- Presses a centre mark, at least 0.5 mm across, into the soft steel head of a pin, 30 times a minute.
- Held in a steel lever, 20 mm high, with a 5 mm seat reamed right through it, square to its underside; the seat's mouth is 5.8 mm wide.
- When the point touches the head, the lever's underside is 12.4 mm from it along the tip's axis. The lever then stands 2.9° off level.
- Peak force: 530 N along the axis; about 460 N after friction.
- Between marks it lifts 4 mm.
- It must not sink into the lever, and must be replaceable when worn.
- Six a year, plus spares.

A sharp point would mark deeper but soon crumble. This one ends in a 0.6 mm flat on a 90° cone. At 530 N the flat carries 530/0.283 = 1,900 MPa, which calls for hardened tool steel: O1, turned, hardened and then ground.

In steel of about 140 HB, 460 N should leave a mark 0.65 mm across, though only about 0.03 mm deep. With the tip 2.9° off square, one side will be deeper. Both need a test.

The body is 8 mm thick and 12.4 mm long, which puts the point on the head at the given lever position. Behind it a 5.02 mm shank, 10 mm long, is pressed into the seat. The shoulder, not the press fit, takes the force: outside the seat's mouth it bears on 23.8 mm², and 530/23.8 = 22 MPa on the lever. A chamfer of 0.5 mm starts the shank in its hole. The shank fills only half of the lever's height, so a worn tip can be driven out from above with a thin drift.

The model, in build123d:

```python
"""Marking tip."""

import math
from types import SimpleNamespace as Sizes
from build123d import *

TIGHT = 0.02
PIN_HEAD_H = 4
DIAL_TOP = 813
NEST_T = 12
NEST_TOP = DIAL_TOP + NEST_T
MARKER = Sizes(bore=16, body=18, rod=5, nose=10, nose_l=8, stroke=25, reach=10, tail=True)
TIP_OVERTRAVEL = 1
PIVOT_X = -30
PIVOT_Z = 853
LEVER_ARM = 148
LEVER_H = 20
LEVER_TILT = math.degrees(math.atan2(MARKER.stroke / 2, LEVER_ARM))
TIP_D, TIP_POINT, TIP_SHANK, TIP_IN = 8, 0.6, 5, 10  # 460 N after friction leave a mark 0.65 across
LANDING, TIP_DROP = math.radians(LEVER_TILT) + TIP_OVERTRAVEL / PIVOT_X, PIVOT_Z - NEST_TOP - PIN_HEAD_H  # at this tilt the point meets the head's centre
TIP_L = TIP_DROP * math.cos(LANDING) + PIVOT_X * math.sin(LANDING) - LEVER_H / 2

with BuildPart() as tip:
    with BuildSketch(Plane.XZ):
        shank = (TIP_SHANK + TIGHT) / 2
        Polygon((0, -TIP_L), (TIP_POINT / 2, -TIP_L), (TIP_D / 2, (TIP_D - TIP_POINT) / 2 - TIP_L), (TIP_D / 2, 0), (shank, 0), (shank, TIP_IN - 0.5), (shank - 0.5, TIP_IN), (0, TIP_IN), align=None)
    revolve()

result = tip.part
```
